The iris of our objective sits in a brass cup, and something must close the cup and keep the turning ring in. Heights are from the seat inside the cup, upwards.

The seat surrounds an 11.8 mm bore. Above it the cup has a relief of 13.1 mm up to 1.2, then an inside thread 13 x 0.5 up to its rim at 3.2. The turning ring ends 0.1 mm below the seat, and that play must be kept whatever the tightening. A spacer later presses on the cup's rim with the force of the whole lens stack; none of it may reach your piece.

A light bundle of 5.8 mm passes through the middle. The fitter works from above only. The piece carries just the iris's own weight and friction, dry, at 10 to 40 C. We need 2,000 a year.

A threaded ring that tightens on the seat keeps the play independent of the fitter's hand. I turn it from brass, with the seating face and thread in one chucking so that it seats square.

It is 3.0 mm high, so it ends 0.2 mm below the rim and the spacer can't touch it. Chamfers of 0.35 mm start the thread. The lower one leaves 12.3 mm of face, which still lands on the seat round the 11.8 mm bore. Above the relief about 1.45 mm of full thread engages, nearly three turns, which is ample for the iris's weight; lacquer locks it.

The bore is 6.2 mm and leaves 0.2 mm round the light. For a pin spanner there are two blind holes in the top, 1.2 mm wide and deep, on a 9.5 mm circle, with about 1 mm of metal towards the bore. The ring is blackened.

CAD program (CadQuery, mm):

```python
"""Iris cover."""

import cadquery as cq

LEAD = 0.35             # chamfer at a thread's start
IRIS_BORE = 6.2
COVER_THREAD, COVER_H = 13.0, 3.0
SPANNER_D = 1.2
SPANNER_H = 1.2
COVER_PCD = 9.5

result = (
    cq.Workplane("XY")
    .circle(COVER_THREAD / 2)
    .extrude(COVER_H)
    .edges("%CIRCLE")
    .chamfer(LEAD)
    .faces(">Z")
    .workplane()
    .hole(IRIS_BORE)
    .faces(">Z")
    .workplane()
    .pushPoints([(-COVER_PCD / 2, 0), (COVER_PCD / 2, 0)])
    .hole(SPANNER_D, SPANNER_H)
)
```
